Between the shoulder cheeks of a robot's turret there is a round opening through which fitters reach the main screws and the harness. It has to be closed against coolant and chips, to IP67.

The opening is 152 mm across, centred on the turning axis (the datum). Round it runs a flat, machined seat 190 mm square with 58 mm corner radii. The seat has eight M5 threads, at (±84, ±48) and (±48, ±84) mm. A 1 mm nitrile gasket of the same outline lies on the seat and must stay pressed between the screws, not only under them.

The upper arm swings above; keep below 15 mm over the seat. Loads are only the gasket's pressure and 1 m of water. It is opened for service. Quantity: 1,000 a year.

Water is no load to speak of: 10 kPa on a 152 mm opening is 180 N. The gasket decides the thickness. The widest gap between screws is 96 mm, and a thin plate would bow up there and let the rubber go slack. Stiffness grows with the cube of thickness, so 5 mm is 4.6 times as stiff as 3 mm, for little more mass in aluminium.

A flat plate needs no tool. It is laser-cut from 5052-H32, which resists coolant, then tumbled to take the sharp edges off for the fitters' hands, and painted. The outline follows the seat, 190 mm square with 58 mm corners, so the gasket is covered to its edge. Eight 5.5 mm holes match the threads. With its screw heads it stands about 11 mm over the seat, inside the 15 mm.

The model, in FreeCAD:

```python
"""Floor cover."""

import FreeCAD as App
import Part
from FreeCAD import Vector

CLEAR = {3: 3.4, 4: 4.5, 5: 5.5, 6: 6.6, 8: 9, 10: 11, 12: 13.5, 16: 18}


def corners(width, height, x=0, y=0):
    return [(x + u * width / 2, y + v * height / 2) for u, v in ((1, 1), (-1, 1), (-1, -1), (1, -1))]


FLOOR_COVER = (190, 190, 58)
FLOOR_SHEET = 5
FLOOR_BOLTS = corners(168, 96) + corners(96, 168)

width, height, radius = FLOOR_COVER
plate = Part.makeBox(width, height, FLOOR_SHEET, Vector(-width / 2, -height / 2, 0))
upright = [e for e in plate.Edges if abs(e.CenterOfMass.z - FLOOR_SHEET / 2) < 1e-6]
plate = plate.makeFillet(radius, upright)

holes = [Part.makeCylinder(CLEAR[5] / 2, FLOOR_SHEET, Vector(x, y, 0)) for x, y in FLOOR_BOLTS]

result = plate.cut(holes)
Part.show(result)
```
